At the back of a cleaning robot, two charge contacts and two water couplings meet a docking station. Your part holds all four in line and keeps 48 V apart on a surface that gets wet.

It lies on a 4 mm plastic panel. Take the panel's outer face and the middle of the row as datum. The panel has 6.6 mm holes 25 mm to each side, and 16.5 mm holes 72 mm to each side, on one level line. The contacts are brass heads, 24 mm across and 5 mm thick, on M6 studs that begin with a plain shank, 6.4 mm across and 10 mm long, and their faces must stand 14 mm out. The couplings have an M16 thread with a nut behind the panel and a 22 mm shoulder. Their noses reach 16 mm beyond that shoulder's seat and must end 28 mm out.

The panel is free for 50 mm below the line, 70 mm above it and 150 mm to each side. Sixty a year.

The couplings settle the thickness: 28 mm out less a 16 mm nose leaves 12 mm under their shoulders. The contacts must stand 14 mm out with heads 5 mm thick, so their seats lie at 9 mm, in pockets 3 mm deep. The shanks centre the heads, with 0.1 mm of room all round in the block's 6.6 mm holes; the pockets, 24.5 mm wide, stay 0.25 mm clear of them.

I rout it from black acetal plate. Acetal insulates, takes up hardly any water and cuts cleanly. The two heads end 26 mm apart, and each is 24 mm from the nearest coupling's shoulder, so a film of water has a long way to bridge.

The block needs no screws of its own. The couplings' nuts and the contacts' studs clamp it to the panel at four points. At 200 x 46 mm it reaches well past the outer couplings, and its corners are rounded to 10 mm in outline. That alone would leave the edges of its front face square, 12 mm out from the panel. They have a 1 mm chamfer all round, so that nothing sharp is left at the back of the robot.

The part in CadQuery (millimetres):

```python
"""Dock block."""

import cadquery as cq

DOCK_SIZE = (200, 46, 12)
DOCK_CONTACT_Y = 25
DOCK_COUPLING_Y = 72
CLEAR = {3: 3.4, 4: 4.5, 5: 5.5, 6: 6.6, 8: 9, 10: 11}

DOCK_CONTACTS, DOCK_COUPLINGS = [(-DOCK_CONTACT_Y, 0), (DOCK_CONTACT_Y, 0)], [(-DOCK_COUPLING_Y, 0), (DOCK_COUPLING_Y, 0)]

length, width, thick = DOCK_SIZE
dock = (
    cq.Workplane("XY")
    .box(length, width, thick, centered=(True, True, False))
    .edges("|Z")
    .fillet(10)
    .faces(">Z")
    .edges()
    .chamfer(1)  # the front face's outer edges
    .faces(">Z")
    .workplane()
    .pushPoints(DOCK_CONTACTS)
    .cboreHole(CLEAR[6], 24.5, 3)
    .pushPoints(DOCK_COUPLINGS)
    .hole(16.5)
)

result = dock
```
